Hold two batteries, 35.4 kg together, down in a mobile robot when it knocks over a door sill at 3 g, which is 1,040 N upward. They stand side by side with their lids level and 9 mm apart. From the middle of that gap, two upright M6 rods stand at x ±45 mm. The batteries' terminals are at (±88, ±33.5) mm, and the hollows for their handles begin at y ±35.5 mm. A 2 mm rubber pad lies on the lids, and 67 mm is free above it. The place is dry; 200 robots are built a year.

One bar across the gap holds both lids with two nuts. It is laser-cut from 2 mm mild steel, folded into a channel, tumbled to take off sharp edges near the cables, and zinc-plated.

The channel is there for stiffness. With 1,040 N spread over its 130 mm and the rods 90 mm apart, the middle sees about 6.5 N m. A flat strip 50 x 2 mm would reach 195 MPa, close to the steel's 235. With edges turned up to 16 mm this lengthwise stress is about 24 MPa.

The sheet's thickness is set by the bending across the gap, where the edges don't help. At each nut, each lid pushes up with 260 N about 13 mm from the rod, which makes 3.4 N m. If only 36 mm of the bar's length carries that, less the 6.6 mm hole, the stress is about 172 MPa, still under 235.

The edges point upward, so the lids meet only a flat face and round bends. The width of 50 mm puts about 20 mm of bar over each lid and stays clear of the handle hollows. The length of 130 mm ends 23 mm short of the terminals' centres, which keeps steel away from live studs. The holes are 6.6 mm for the M6 rods.

CAD program (build123d, mm):

```python
"""Clamp bar."""

from build123d import *

SHEET = 2
CLAMP = (130, 50, 16)
ROD_X = 45
CLEAR = {2.5: 2.9, 3: 3.4, 4: 4.5, 5: 5.5, 6: 6.6}  # ISO 273, medium


def pattern(place, wide, high=0, z=0):
    """Two or four places about a place."""
    return [place * Pos(x, y, z) for x in sorted({-wide / 2, wide / 2}) for y in sorted({-high / 2, high / 2})]


def pierce(places, d, reach=9):
    """Holes through the piece that is being built."""
    with Locations(*places):
        Cylinder(d / 2, 2 * reach, mode=Mode.SUBTRACT)


def folded(*corners, t=SHEET):
    """The section of a bent sheet: the corners lie on one face, and the metal is to their left."""
    near = [Vector(c) for c in corners]
    ways = [(b - a).normalized() for a, b in zip(near, near[1:])]
    lefts = [Vector(-w.Y, w.X) for w in ways]
    far = [c + (p + q) * (t / (1 + p.dot(q))) for c, p, q in zip(near, lefts[:1] + lefts, lefts + lefts[-1:])]
    with BuildSketch() as section:
        Polygon(*[(p.X, p.Y) for p in near + far[::-1]], align=None)
        for a, b, before, after in zip(near[1:], far[1:], ways, ways[1:]):
            for corner, radius in zip((a, b), (2 * t, t) if before.cross(after).Z > 0 else (t, 2 * t)):
                fillet(section.vertices().sort_by_distance(corner)[0], radius)
    return section.sketch


RODS = pattern(Location(), 2 * ROD_X)

long, wide, high = CLAMP
with BuildPart() as bar:
    extrude(Plane.YZ * folded((-wide / 2, high), (-wide / 2, 0), (wide / 2, 0), (wide / 2, high)), amount=long / 2, both=True)
    pierce(RODS, CLEAR[6])

result = bar.part
```
